Both pedal arms of a home stepper swing on this one part, which passes through a square steel post 48 mm wide and is welded to it on both sides. Measured from the post's middle, each arm turns on two plastic bushes of 25.4 mm bore whose outer face lies at 121.5 mm; a 2 mm washer under an M8 x 16 screw must hold the arm on with 1 mm of end play, and two plastic hooks inside the post snap past a 25 mm round. Each arm loads its side with up to 3,700 N at 92 mm from the middle while it swings through about 44 degrees, and 100,000 are needed a year.

The bushes and hooks call for 25 mm, so the question is whether plain steel will do. The worst bending is at the post's face: 3,700 N × (92 − 24) mm = 252 Nm. Over a section modulus of 1,534 mm³ that gives 164 MPa, against 225 for S235 of this thickness. That grade also welds well, so the part is sawn from 25 mm bright-drawn bar and needs work only at its ends. Hot-rolled bar won't do, since it may run to 25.5 mm and jam in the bushes.

That settles a single step, but not a life of them. The weld's toe lies where the bending is worst, and a fillet weld stands about 70 MPa for two million loadings. At 164 MPa it lasts about 2,000,000 × (70 / 164)³ = 155,000 full-load steps on a side, and a stronger steel wouldn't add to that. So before the part is made in number, a welded frame must be stepped at full load for the life that is wanted. If the weld cracks too soon, a 30 mm bar, with the post's holes, hubs, bushes, hooks, washers and end caps to suit, brings the stress down to 95 MPa and gives about five times as many steps. The washers must then be wider than their present 32 mm, which would hardly lap a bush of 30.4 mm bore. The post must be 3 mm taller, or the bar runs into the step counter that the hooks hold.

The length is 245 mm. Each end then lies 122.5 mm from the middle, 1 mm beyond the bush, and the washer seats on steel instead of pinching the plastic.

Each end is tapped M8 for 19 mm in a hole drilled 24 mm deep. The screw reaches 14 mm in, so it can't bottom. Chamfers of 1 mm lead the bushes on. The bearing lengths are masked when the frame is coated.

The model, in CadQuery:

```python
"""Axle."""

import cadquery as cq

AXLE_D = 25
AXLE_TAP = 19
AXLE_DRILL = 24
HUB_OUT = 120
FLANGE_T = 1.5
END_PLAY = 1
AXLE_END = HUB_OUT + FLANGE_T + END_PLAY


def tapped_hole(d, core, tap, drill):
    return (
        cq.Workplane("XZ")
        .polyline([(0, 0), (d / 2, 0), (d / 2, -tap), (core / 2, -tap), (core / 2, -drill), (0, -drill - 0.3 * core)])
        .close()
        .revolve(360, (0, 0, 0), (0, 1, 0))
    )


end_hole = tapped_hole(8, 6.8, AXLE_TAP, AXLE_DRILL).translate((0, 0, AXLE_END))

axle = (
    cq.Workplane("XY")
    .circle(AXLE_D / 2)
    .extrude(AXLE_END, both=True)
    .edges("%CIRCLE and (>Z or <Z)")
    .chamfer(1)
    .cut(end_hole)
    .cut(end_hole.mirror("XY"))
)

result = axle
```
